The rear plate of a toy's gearbox closes a tray, 48.4 wide and 54.5 high, and carries the motor. Measure from the crank's axis (x, z) and the tray's rim (y, rearward).

The crank's 6.2 journal bears as far as y 0.6, behind a gear whose back is at y -2.4; a drop loads it with 360 N. A 2 mm gear pin at (12.9, 10.5) ends at y 1.9. At (17.8, 0) a 6 mm pinion passes forward from a 20.5 wheel behind the plate. The motor, 20.1 by 15.1 by 25 with a 6.1 boss, lies along x at y 9.1, its front at x 3; a cover meets the plate at that height, with 2.2 mm screws at (1, ±14.5). Tray screws are at (-14, 19.5), (-7, -16.5) and (9.4, 25.6), body screws at (±21, 26.5). Body dowels of 2.8 at (15.5, 19.5) and (-13, -17.5) end at y 1.9, and ribs beside them stop the gearbox at y 4.5. Hip pins of 3 mm at (±16, -17) end at y -0.5, in tray holes that are 3.28 at the rim. The motor's two wires, 0.9 thick, run up past (0, 29.5). 200,000 a year.

One moulding can hold the crank, the gear pin and the motor in line, so I put the motor's bed on the plate rather than on a bracket. It is ABS, drawn along the shafts, with a 1.5 mm plate.

The crank's journal decides the main boss. In the plate alone it would bear on 0.6 mm, and 360 / (6.2 × 0.6) = 97 MPa would crush ABS. A boss running forward to the gear makes that 2.5 mm behind its chamfered mouth, and 23 MPa.

The bed takes the motor on its flat side, 20.4 mm wide, up to the motor's axis. There half a round hole locates the boss, and the cover brings the other half. A round guard encloses the crown wheel with about 0.4 mm to spare, and a block ties it to the bed.

The gear pin ends in a blind boss. Two low 3.2 mm pegs enter the tray's hip-pin holes, where they locate the plate and stop the pins. Two sockets, 3 mm long, take the body's dowels. A small fork at the top grips the motor's wires.

The model, in CadQuery:

```python
"""Gearbox back. The crank's axis is at x 0, z 61, and the tray's rim at y 10.7; +y is rearward."""

import math
import cadquery as cq

THIN = 1.5  # gearbox walls
DRAFT, BORE_DRAFT = 1.0, 0.6
PLAY = 0.2  # between moulded pieces that move
BOND = 0.05
LEAD = 0.3
SMALL_SCREW = dict(long=6.5, pilot=1.75, clear=2.4, boss=4.6, well=4.8)  # 2.2 tapping screw
PIN = 3
GEAR_PIN = 2
CRANK_Z = 61
HIP_X, HIP_Z = 16, 44
ROCKER_T = 2.8
MODULE = 0.5
CENTRE_PLAY = 0.1
PINION_TEETH, WHEEL_TEETH, OUTPUT_TEETH = 10, 36, 56
CROWN_X = 17.8
TO_OUTPUT = MODULE * (PINION_TEETH + OUTPUT_TEETH) / 2 + CENTRE_PLAY
TO_CROWN = MODULE * (PINION_TEETH + WHEEL_TEETH) / 2 + CENTRE_PLAY
COMPOUND_X = (CROWN_X**2 + TO_OUTPUT**2 - TO_CROWN**2) / (2 * CROWN_X)
COMPOUND_Z = CRANK_Z + math.sqrt(TO_OUTPUT**2 - COMPOUND_X**2)
BOX_FRONT = ROCKER_T + PLAY  # y of the layers, from the front
OUTPUT_Y, OUTPUT_T, WHEEL_T = BOX_FRONT + THIN + PLAY, 3.6, 2
WHEEL_Y = OUTPUT_Y + OUTPUT_T + PLAY
BOX_SPLIT = WHEEL_Y + WHEEL_T + PLAY
BOX_BACK = BOX_SPLIT + THIN
STUB = 6.2
CROWN_OUT = 10.1
CROWN_T = 1.4
CROWN_ROOT = 3.25
BOX_OUTLINE = ((24.2, 39.5), (24.2, 80), (5, 94), (-5, 94), (-24.2, 80), (-24.2, 39.5))
BOX_SCREWS = ((-14, 80.5), (-7, 44.5), (9.4, 86.6))
BOX_MOUNTS = ((21, 87.5), (-21, 87.5))
BOX_DOWELS, DOWEL, DOWEL_L = ((15.5, 80.5), (-13, 43.5)), 2.8, 3  # they locate the gearbox in the toy's body
COVER_SCREWS = ((1, CRANK_Z + 14.5), (1, CRANK_Z - 14.5))
MOTOR_D = 20.1
MOTOR_FLATS = 15.1
MOTOR_L = 25
MOTOR_BOSS = 6.1
MOTOR_BOSS_H = 1.6
MOTOR_X, MOTOR_Y = 3, BOX_BACK + MOTOR_FLATS / 2 + 0.05
FORK_POST, FORK_GAP, FORK_H = 2, 0.85, 3.8  # a wire is pressed in between two posts
MOTOR_FORK = (0, 90.5)


def front(y):
    """A workplane at depth y, seen from the front: its x and y are the product's x and z."""
    return cq.Workplane("XZ", origin=(0, y, 0))


def rod(x, z, y0, y1, d, draft=0.0):
    """A boss, peg or hole along y, d across at y0, narrowing toward y1."""
    at, way, long = cq.Vector(x, y0, z), cq.Vector(0, 1 if y1 > y0 else -1, 0), abs(y1 - y0)
    if draft:
        solid = cq.Solid.makeCone(d / 2, d / 2 - long * math.tan(math.radians(draft)), long, at, way)
    else:
        solid = cq.Solid.makeCylinder(d / 2, long, at, way)
    return cq.Workplane(obj=solid)


def bore(x, z, y0, y1, d):
    """A deep hole from its mouth at y0, d across at its middle."""
    return rod(x, z, y0, y1, d + abs(y1 - y0) * math.tan(math.radians(BORE_DRAFT)), BORE_DRAFT)


def lead_in(x, z, y, way, d, size=LEAD):
    """The chamfer at the mouth of a hole that goes in from y, toward +y (1) or -y (-1)."""
    return rod(x, z, y - 0.1 * way, y + (size + 0.1) * way, d + 2 * size + 0.2, 45)


def peg(x, z, y0, y1, d, draft=0.0, size=LEAD):
    """A rod whose free end, at y1, is chamfered."""
    return rod(x, z, y0, y1, d, draft).faces(">Y" if y1 > y0 else "<Y").edges().chamfer(size)


def wire_fork(x, z, y0, y1):
    """Two posts that grip a wire, which runs along z."""
    return [peg(x + side * (FORK_POST + FORK_GAP) / 2, z, y0, y1, FORK_POST) for side in (1, -1)]


def block(x0, x1, z0, z1, y0, y1, draft=DRAFT):
    """A rib, pad or pocket along y, of this size at y0, narrowing toward y1."""
    at = cq.Plane(origin=((x0 + x1) / 2, y0, (z0 + z1) / 2), xDir=(1, 0, 0), normal=(0, 1 if y1 > y0 else -1, 0))
    return cq.Workplane(at).rect(x1 - x0, z1 - z0).extrude(abs(y1 - y0), taper=draft)


CROWN_Y = MOTOR_Y - CROWN_ROOT  # of the crown's root face
HIP_PINS = ((HIP_X, HIP_Z), (-HIP_X, HIP_Z))
COMPOUND_PIN_Y = 2.6
COMPOUND_PIN_L = 10
HIP_PIN_Y = -9.8
HIP_PIN_L = 20
CRADLE = MOTOR_D / 2 + 0.15  # half the width of the motor's bed


def along_motor(x0, x1, d):
    return cq.Workplane("YZ", origin=(x0, MOTOR_Y, CRANK_Z)).circle(d / 2).extrude(x1 - x0)


guard, rear = CROWN_OUT + 0.6, MOTOR_X - MOTOR_L - 0.15

plate = front(BOX_SPLIT).polyline(BOX_OUTLINE).close().extrude(-THIN).edges("|Y").fillet(4.5)
plate = plate.union(rod(CROWN_X, CRANK_Z, BOX_SPLIT, BOX_BACK, 2 * (guard + THIN + 0.1)))
for x, z in BOX_MOUNTS:
    ear = (
        front(BOX_SPLIT)
        .center(x * 0.86, z - 2.5)
        .slot2D(math.hypot(x * 0.28, 5) + 6, 6, math.degrees(math.atan2(5, x * 0.28)))
        .extrude(-THIN)
    )
    plate = plate.union(ear)

(x, high), (_, low) = COVER_SCREWS
plate = (
    plate.union(rod(CROWN_X, CRANK_Z, BOX_BACK, MOTOR_Y, 2 * (guard + THIN), DRAFT))
    .union(block(rear - THIN, MOTOR_X + THIN + 0.2, CRANK_Z - CRADLE - THIN, CRANK_Z + CRADLE + THIN, BOX_BACK, MOTOR_Y))
    .union(block(MOTOR_X, CROWN_X - guard + 1, CRANK_Z - 5, CRANK_Z + 5, BOX_BACK, MOTOR_Y))  # ties the bed to the crown's guard
)
for screw_x, screw_z in COVER_SCREWS:
    plate = plate.union(rod(screw_x, screw_z, BOX_BACK, MOTOR_Y, SMALL_SCREW["boss"] + 0.6, DRAFT))
plate = (
    plate.union(block(x - 2.5, x + 2.5, low, high, BOX_BACK, MOTOR_Y))  # ties the bosses to the motor's bed
    .cut(rod(CROWN_X, CRANK_Z, MOTOR_Y, BOX_BACK, 2 * guard, DRAFT))
    .cut(block(rear, MOTOR_X + 0.1, CRANK_Z - CRADLE, CRANK_Z + CRADLE, MOTOR_Y, BOX_BACK, 0.55))  # bed of a size 130 motor
    .cut(block(rear - 3, rear + 0.5, CRANK_Z - CRADLE + 0.5, CRANK_Z + CRADLE - 0.5, MOTOR_Y, MOTOR_Y - 3.5))  # clears its terminals
    .cut(along_motor(MOTOR_X - 1, MOTOR_X + 2, MOTOR_BOSS + 0.1))
    .cut(along_motor(MOTOR_X + MOTOR_BOSS_H, CROWN_X - 6, 7))
)

bosses = [rod(0, CRANK_Z, BOX_SPLIT, OUTPUT_Y + OUTPUT_T + PLAY, STUB + 3, DRAFT)]
bosses += [rod(COMPOUND_X, COMPOUND_Z, BOX_BACK, CROWN_Y - CROWN_T - 0.6, GEAR_PIN + 2.4, DRAFT)]
bosses += [peg(x, z, BOX_SPLIT, HIP_PIN_Y + HIP_PIN_L + 0.1, PIN + 0.2, size=0.2) for x, z in HIP_PINS]  # locate the plate, and stop the hip pins
bosses += [rod(x, z, BOX_BACK, BOX_BACK + DOWEL_L, DOWEL + 2.8, DRAFT) for x, z in BOX_DOWELS]
bosses += wire_fork(*MOTOR_FORK, BOX_BACK, BOX_BACK + FORK_H)  # the motor's wires are held here
for boss in bosses:
    plate = plate.union(boss)

holes = [rod(0, CRANK_Z, 0, BOX_BACK, STUB + PLAY), rod(CROWN_X, CRANK_Z, 0, BOX_BACK, 6.8)]
holes += [rod(COMPOUND_X, COMPOUND_Z, 0, COMPOUND_PIN_Y + COMPOUND_PIN_L + 0.1, GEAR_PIN + BOND)]
holes += [rod(x, z, 0, BOX_BACK, SMALL_SCREW["clear"]) for x, z in BOX_SCREWS + BOX_MOUNTS]
holes += [bore(x, z, MOTOR_Y, BOX_BACK + 0.5, SMALL_SCREW["pilot"]) for x, z in COVER_SCREWS]
holes += [rod(x, z, BOX_BACK, MOTOR_Y, DOWEL + PLAY) for x, z in BOX_DOWELS]
holes += [lead_in(x, z, BOX_BACK + DOWEL_L, -1, DOWEL + PLAY) for x, z in BOX_DOWELS]
holes += [lead_in(0, CRANK_Z, OUTPUT_Y + OUTPUT_T + PLAY, 1, STUB + PLAY), lead_in(COMPOUND_X, COMPOUND_Z, BOX_SPLIT, 1, GEAR_PIN + BOND)]
for hole in holes:
    plate = plate.cut(hole)

result = plate
```
